Three drives in the robot's trunk each turn a nylon part outside it: two arms and the head. We need the piece that takes the torque from shaft to nylon.

z runs outward along the shaft from the drive's middle. The steel shaft has a 25-tooth spline, 5.9 over the tips and 5.3 at the roots, from z = 12.3 to its tip at 15.4, with an M2 thread in the end. A bearing's face lies at z = 12.2 and must not be touched.

The nylon hub is 13 across and starts at z = 13.9. It is put on last, from outside, with an M2 screw whose head seats at z = 18.6. Before that, a trunk wall with a 14.2 mm bore slides over your piece.

Torque is up to 0.91 N m either way, without play. 60,000 a year.

The fine spline needs metal, and its teeth have to come out of the tool finished. Zinc die casting does that at 60,000 a year.

The piece is pressed onto the spline, 0.03 tight, until it seats on the shaft's tip. Its foot then stands at z = 12.5, 0.3 clear of the bearing. A lead-in at the mouth guides it onto the teeth.

Outside it is a hexagon, 8.6 across flats and 3.4 high, on a short 10 mm hub. Both pass the wall's bore. In the nylon the flats bear on 3.3 mm of height, and reach 2.25 mm to each side of their middle, where the 0.4 mm corner radius begins. With pressure rising toward the corners, 910 / (6 × 3.3 × 2.25² / 3) is about 27 MPa, which a filled nylon stands. The hexagon leaves about 1.6 mm of wall at its corners in the 13 mm hub.

The flats taper by 1°, for the die and so that the screw draws the nylon tight. The screw passes through a 2.2 mm hole in the top, which is 1.8 thick.

The part in FreeCAD (millimetres):

```python
"""Hex horn."""

import math
import FreeCAD as App
import Part
from FreeCAD import Vector

SHAFT_TIP = 15.4
SPLINE_D, SPLINE_ROOT, SPLINE_TEETH, SPLINE_PRESS = 5.9, 5.3, 25, 0.03  # 25T servo spline
HUB_D = 10
HORN_FOOT = 12.5
HEX_FLATS = 8.6
HEX_Z = (13.8, 17.2)
CLEAR = 2.2


def sin(degrees):
    return math.sin(math.radians(degrees))


def cos(degrees):
    return math.cos(math.radians(degrees))


def tan(degrees):
    return math.tan(math.radians(degrees))


def lead_in(d, z, size=0.3):
    """A chamfer in the mouth of a hole that runs up from z."""
    r = d / 2 + size + 0.1
    height = size + 0.15
    return Part.makeCone(r, r - height, height, Vector(0, 0, z - 0.1))


def spline(z, less=0.0):
    """The serrated end of the output shaft, with a tooth on +x."""
    tip, root, pitch = (SPLINE_D - less) / 2, (SPLINE_ROOT - less) / 2, 360 / SPLINE_TEETH
    tooth = [(root, -0.4), (tip, -0.1), (tip, 0.1), (root, 0.4)]
    points = [Vector(r * cos((k + part) * pitch), r * sin((k + part) * pitch), z)
              for k in range(SPLINE_TEETH) for r, part in tooth]
    return Part.Face(Part.makePolygon(points + [points[0]]))


def spline_socket(horn, top):
    """Cuts a horn's bore: it is pressed onto the spline until it seats on the shaft's tip."""
    horn = horn.cut(spline(HORN_FOOT, SPLINE_PRESS).extrude(Vector(0, 0, SHAFT_TIP - HORN_FOOT)))
    horn = horn.cut(lead_in(SPLINE_ROOT, HORN_FOOT, 0.4))
    return horn.cut(Part.makeCylinder(CLEAR / 2, top - SHAFT_TIP, Vector(0, 0, SHAFT_TIP)))


def hexagon(flats, radius, z):
    """A hexagon's outline with rounded corners, one of them on +x."""
    reach = (flats / 2 - radius) / cos(30)
    corners = []
    for a in range(0, 360, 60):
        centre = Vector(reach * cos(a), reach * sin(a), z)
        corners.append([centre + Vector(radius * cos(b), radius * sin(b), 0) for b in (a - 30, a, a + 30)])
    edges = []
    for corner, following in zip(corners, corners[1:] + corners[:1]):
        edges.append(Part.Arc(*corner).toShape())
        edges.append(Part.LineSegment(corner[2], following[0]).toShape())
    return Part.Wire(edges)


def make_hex_horn():
    """For the three servos in the trunk: the trunk's side passes over it."""
    hub_height = HEX_Z[0] - HORN_FOOT
    hub = Part.makeCone(HUB_D / 2 - hub_height * tan(2), HUB_D / 2, hub_height, Vector(0, 0, HORN_FOOT))
    inset = (HEX_Z[1] - HEX_Z[0]) * tan(1)
    head = Part.makeLoft([
        hexagon(HEX_FLATS, 0.4, HEX_Z[0]),
        hexagon(HEX_FLATS - 2 * inset, 0.4 - inset, HEX_Z[1]),
    ], True, True)
    horn = hub.fuse(head).removeSplitter()
    return spline_socket(horn, HEX_Z[1])


result = make_hex_horn()
Part.show(result)
```
